When a drone's folding arm is down, its two end fittings butt together, and a hook on each side must take 420 N to keep them shut, without tools. Each fitting has a steel shoulder stud of 5.97 mm diameter and 4 mm length under a 10 mm head, the two 12 mm apart on a level line; the hook turns 90° on the fixed fitting's stud, where a spring washer takes 0.8 mm of the length, and must draw in the other. A bought plunger with an M6 body and a 3 mm pin locks it in a hole in the moving fitting, 13.5 mm above that fitting's stud, and with 400 hooks a year the crew should need nothing but the plunger's knob to work it.

Vibration must not be able to open the hook, so the load itself should hold it shut. The slot's outer flank is an arc set 1.5 mm off the pivot: it draws the stud in as the hook swings down, then passes 8° over centre. Pull on the stud now turns the hook further shut.

It is milled from 7075-T6, 3.2 mm thick, which with the washer fills the stud's 4 mm. Pivot, slot and plunger thread are cut in one holding, because their distances decide the fit. Hard anodising protects the flank that slides on steel.

The hook is weakest where it bends round the slot's closed end, in the 7.25 mm of metal between the slot and the plunger's thread. If that strip carries everything, without the thin rim above the thread, 420 N gives by the curved-beam formula about 162 MPa of bending at the slot's edge and 18 MPa of tension, 180 in all. Outside the stud only 6 mm remains, but there the pull merely shears the metal, with about 22 MPa. 7075-T6 yields at about 500 MPa, so the hook holds.

The slot is 6.5 wide and opens into a 7 mm lead-in. A tail below the pivot lands on the moving stud at 90° and stops the open hook.

The part in build123d (millimetres):

```python
"""Arm hook."""

import math
from functools import cache
from build123d import *

LATCH_X = 6
STUD_D = 6
HOOK_T = 3.2
STUD_PLAY, CAM_RISE, CAM_PAST = 0.03, 1.5, 8  # the hook's ramp: its eccentricity, and the degrees that it goes over centre
LOCK_UP = 13.5
LOCK_THREAD = 6
UP = (Align.CENTER, Align.CENTER, Align.MIN)
SUB = Mode.SUBTRACT


def pins(points, d, length, way=(0, 0, 1), mode=Mode.ADD):
    """Cylinders that start at the points and run along way."""
    with Locations(*[Plane(p, z_dir=way).location for p in points]):
        Cylinder(d / 2, length, align=UP, mode=mode)


def holes(points, d, depth, way=(0, 0, -1)):
    pins(points, d, depth, way, SUB)


def contour(corners):
    """A polygon in the open sketch; a third number rounds that corner."""
    with BuildSketch() as shape:
        points = [c[:2] for c in corners]
        area = sum(a[0] * b[1] - a[1] * b[0] for a, b in zip(points, points[1:] + points[:1]))
        Polygon(*(points if area > 0 else points[::-1]), align=None)
        for c in corners:
            if len(c) > 2:
                fillet(shape.vertices().sort_by_distance((*c[:2], 0))[0], c[2])
    return shape.sketch


@cache
def make_arm_hook():
    """Turns about the origin. The slot's outer flank draws the stud in and then goes over centre, so that lift presses the hook shut; the tail is the stop when open."""
    reach, r, width = 2 * LATCH_X, STUD_D / 2, STUD_D + 0.5
    centre = Vector(-CAM_RISE, 0).rotate(Axis.Z, -CAM_PAST)
    stud = Vector(reach, 0) - centre
    with BuildPart() as hook:
        with BuildSketch():
            add(contour([(-8, 12, 5), (5, LOCK_UP + 5.5, 5), (reach + 5.5, LOCK_UP + 5.5, 5.5), (reach + 9, 4, 7), (reach + 9, -7, 2), (-r, -7, 2), (-r, -14.5, 2), (-8, -14.5, 2)]))
            with BuildLine(mode=Mode.PRIVATE) as path:
                CenterArc(centre, stud.length + (STUD_D - STUD_PLAY - width) / 2, math.degrees(math.atan2(stud.Y, stud.X)), -75)
            SlotArc(path.line.edge(), width, mode=SUB)
            with Locations((reach - 0.5, -8)):
                Circle(3.5, mode=SUB)  # lead-in
        extrude(amount=HOOK_T)
        holes([(0, 0, HOOK_T)], STUD_D, HOOK_T)
        holes([(reach, LOCK_UP, HOOK_T)], LOCK_THREAD, HOOK_T)
    return hook.part


result = make_arm_hook()
```
